Grip on wet, sloping grass is this tyre's job; two of them drive a 12.2 kg robotic mower, so 60,000 are needed a year. Measured from the wheel's middle plane, outward positive, it sits on a rim that is 166 mm across at −24.5 and 165 mm at +18.5, where the rim ends; a flange stops it at −24.5. The rim has 26 keys, 3 mm wide, which stand up to a radius of 85 mm. A wheel cover, 162 mm across, snaps on afterwards; its back lies at +21.2, with a centring ring 153.4 mm across. The wheel must roll at a radius of 100 mm, carry up to 120 N and pass on 6 N m, and must not walk off its rim on a side slope.

EPDM stands sun and rain, and stretches enough to be fitted without glue. The bore is 2 % smaller than the rim, so the tyre grips it all round.

Side slopes push it off sideways, so an inward bead, 2.7 mm thick, fills the room between the rim's edge and the cover. Once the cover is snapped on, the bead is trapped.

Inside there are 78 flutes. Every third takes a key, with 6000 / 84 / 26 = 2.7 N on each; the others soften the tread. Their inner side starts at a radius of 80 mm, and their draft lifts it to 80.45 mm at the bead, where the bore is 80.8 mm, so they are open to the bore over their whole length. From 80.4 mm it would rise to 80.85 mm, and leave a skin of up to 0.05 mm over the last 2.3 mm of each flute, which is too thin to mould.

The tread has 26 rows of studs up to 11 mm high. A row of three alternates with a bar that has two horns, so that edges bite at different places across the width. Rows stand 21.5 mm apart and the studs' feet are 12.4 mm long, which leaves about 9 mm for mud to fall out. The flanks taper to 3 mm at the tallest tips, so the radial segments of the mould can draw out.

The model, in CadQuery:

```python
"""Tyre."""

import math
import cadquery as cq

RIB_DRAFT = math.tan(math.radians(0.6))
WHEEL_R = 100
TYRE_W, TREAD_R, RIM_R, STUD_PAIRS = 49, 89, 83, 13
STUD_FOOT, STUD_TIP = 12.4, 3
COVER_R = 81
RIM_EDGE = TYRE_W / 2 - 6
BEAD_R = 77


def oblong(plane, width, depth, radius):
    u, v = width / 2, depth / 2
    return (
        plane.moveTo(radius - u, -v)
        .lineTo(u - radius, -v)
        .tangentArcPoint((radius, radius))
        .lineTo(u, v - radius)
        .tangentArcPoint((-radius, radius))
        .lineTo(radius - u, v)
        .tangentArcPoint((-radius, -radius))
        .lineTo(-u, radius - v)
        .tangentArcPoint((radius, -radius))
        .close()
    )


def fin(u0, u1, v0, v1, start, end):
    """A drafted rib, thickest at start."""
    draft = 2 * RIB_DRAFT * (end - start)
    return (
        cq.Workplane("XY", origin=((u0 + u1) / 2, (v0 + v1) / 2, start))
        .rect(u1 - u0, v1 - v0)
        .workplane(offset=end - start)
        .rect(u1 - u0 - draft, v1 - v0 - draft)
        .loft(ruled=True)
    )


def stud(at, foot, height, tip):
    """A stud on the tread's +x side, from its foot (across, round) to its tip."""
    root = cq.Workplane(cq.Plane(origin=(TREAD_R - 1, 0, at), xDir=(0, 0, 1), normal=(1, 0, 0)))
    top = oblong(root, *foot, 3.5).workplane(offset=height + 1)
    return oblong(top, *tip, 1).loft(ruled=True)


def tyre_key(out, play=0.0):
    return fin(RIM_R - 3, RIM_R + out, -1.5 - play, 1.5 + play, -TYRE_W / 2 - play, RIM_EDGE)  # for all its draft, the inner side stays inside the tyre's bore


def spun(part, angle):
    return part.rotate((0, 0, 0), (0, 0, 1), angle)


half, high = TYRE_W / 2, WHEEL_R - TREAD_R
three = [stud(0, (15, STUD_FOOT), high - 3, (9, 5)), *(stud(at, (11, STUD_FOOT), high, (4, STUD_TIP)) for at in (15, -15))]
notch = (
    cq.Workplane("XZ")
    .polyline([(TREAD_R + 4.5, -5.5), (WHEEL_R + 1, -8), (WHEEL_R + 1, 8), (TREAD_R + 4.5, 5.5)])
    .close()
    .extrude(9, both=True)
)
horned = stud(0, (33, STUD_FOOT), high, (23, STUD_TIP)).cut(notch)

# the tread leans in by 1 mm from its crown to either edge
lean = math.atan(1 / half)
dx, dz = math.sin(lean), math.cos(lean)
low = 2 * math.tan(math.pi / 4 - lean / 2)  # from corner to end of arc, for radii 2, 3 and 200
top = 3 * math.tan(math.pi / 4 - lean / 2)
crown = 200 * math.tan(lean)

tyre = (
    cq.Workplane("XZ")
    .moveTo(RIM_R - 1.7, -half)
    .lineTo(TREAD_R - 1 - low, -half)
    .tangentArcPoint((TREAD_R - 1 + low * dx, -half + low * dz), relative=False)
    .lineTo(TREAD_R - crown * dx, -crown * dz)
    .tangentArcPoint((TREAD_R - crown * dx, crown * dz), relative=False)
    .lineTo(TREAD_R - 1 + top * dx, half - top * dz)
    .tangentArcPoint((TREAD_R - 1 - top, half), relative=False)
    .lineTo(COVER_R + 0.3, half)
    .lineTo(COVER_R + 0.3, half - 3.3)
    .lineTo(BEAD_R + 0.5, half - 3.3)
    .tangentArcPoint((-0.5, -0.5))
    .lineTo(BEAD_R, RIM_EDGE + 0.5)
    .tangentArcPoint((0.5, -0.5))
    .lineTo(RIM_R - 2.2, RIM_EDGE)
    .close()
    .revolve(360, (0, 0), (0, 1))
)  # 2 % under the rim's size

studs = cq.Workplane("XY")
for i in range(STUD_PAIRS):
    for part in [*three, spun(horned, 180 / STUD_PAIRS)]:
        studs.add(spun(part, 180 + i * 360 / STUD_PAIRS))
tyre = tyre.union(studs)

flute = tyre_key(3.2, 0.1)
flutes = cq.Workplane("XY")
for i in range(6 * STUD_PAIRS):
    flutes.add(spun(flute, i * 60 / STUD_PAIRS))
tyre = tyre.cut(flutes)  # flutes soften the tread, and take the rim's keys

result = tyre
```
